The crimping blades of a press applicator lie in a 16 mm wide groove in the ram's front face. The foremost blade is 15.95 mm wide and stands 2.02 mm proud of that face. Design the cover that keeps it in the groove yet free to slide.

- Ram: flat on both sides of the groove, at least 21 mm wide overall.
- Clamping sleeve: 7.96 mm in diameter with a 10.5 mm flange, which seats 7 mm ahead of the ram's face. Its M5 screw pulls with about 4 kN.
- Lifting spring: lies in a window of the blade, open to the front up to 14.3 mm above the sleeve's axis.
- Height dial: turns above, down to 19.7 mm above that axis.
- Slideway plates: the cover passes between them, 25 mm apart.

The ram's front ends 16.5 mm below the axis. Operators take the cover off from the front to change blades. Build 600 a year.

The clamping force must go round the blade. The cover is therefore a shallow bridge: a channel 16.2 mm wide in its back leaves two lands of 2.4 mm, which bear on the ram beside the groove. The channel is 2.06 mm deep, so the blade keeps about 0.04 mm of play.

The wall over the blade is 4.96 mm thick. With 4 kN over an 18.6 mm span and 28 mm of height beside the hole, it bends by 4000 × 18.6³/(48 × 210,000 × 285) = 0.009 mm, which does not use up that play.

The cover is 21 mm wide and passes the slideway plates with 2 mm a side. It runs from the ram's lower end to 19.5 mm above the sleeve's axis, so it shuts in the lifting spring and stops 0.2 mm below the dial.

Milling from C45 bar suits this open shape; blackening protects it.

The part in CadQuery (millimetres):

```python
"""Blade cover. The sleeve's axis lies at z = 70; the back, at y = 0.02, bears on the ram's face, and -y points to the operator."""

import cadquery as cq

FIT = 0.04
TONGUE_X = 10.5
TONGUE_Z = 53.5
BLADE_W = 16
INS_Y = -2
SCREW_Z = 70
SLEEVE_D = 8
COVER_Y = -7
COVER_TOP = 89.5


def block(x, y, z):
    return cq.Workplane("XY", origin=(x[0], y[0], z[0])).box(
        x[1] - x[0], y[1] - y[0], z[1] - z[0], centered=False
    )


def both(half):
    return -half, half


result = (
    block(both(TONGUE_X), (COVER_Y, FIT / 2), (TONGUE_Z, COVER_TOP))
    .faces("<Y")
    .edges()
    .chamfer(0.5)
    .cut(block(both(BLADE_W / 2 + 0.1), (INS_Y - FIT, 1), (TONGUE_Z, COVER_TOP)))
    .faces("<Y")
    .workplane(origin=(0, COVER_Y, SCREW_Z))
    .hole(SLEEVE_D)
)
```
